Locking bars for window sashes are pushed by hand against settable stops before they are cut, and this rod carries those stops. It is held in a bracket 16 mm thick with a 20 mm bore and a clamp screw; measured from the bracket's middle, two stops must be settable up to 280 mm to the left, and a third, 21 mm wide, sits directly to the right. Their collars have 20.2 mm bores and are clamped by set screws. Expect 100 N along the rod from a bar, and knocks of 100 N across its free end, which should move it by less than 1 mm. Forty are needed a year.

Bracket and collars call for 20 mm, so the question is whether that is stiff enough for the overhang. The rod is 340 mm long: 30 mm to the right of the bracket's middle, which just takes the third stop, and 310 mm to the left, which leaves room for a whole collar at the 280 mm setting.

The free length from the bracket's face is 302 mm. A 100 N knock at its end bends it by 100 × 302³ / (3 × 210,000 × 7,854) = 0.56 mm, at 38 N/mm².

Hardened and ground shafting suits it, because the collars slide along it whenever a length is reset and set screws don't dig into it. There are no flats or grooves, so a stop can be clamped at any place and angle. The ends are faced and get 1 mm chamfers, over which the collars slip on.

The model, in CadQuery:

```python
"""Stop rod, along z: its right end is at z = 0, the bracket's middle at z = -30 and its left end at z = -340."""

import cadquery as cq

BIG_ROD_D = 20
STOP_X = (-290, 50)  # left and right end, from a point 20 to the left of the bracket's middle

d = BIG_ROD_D
length = STOP_X[1] - STOP_X[0]

rod = cq.Workplane("XY").circle(d / 2).extrude(-length).edges("%CIRCLE").chamfer(1)

result = rod
```
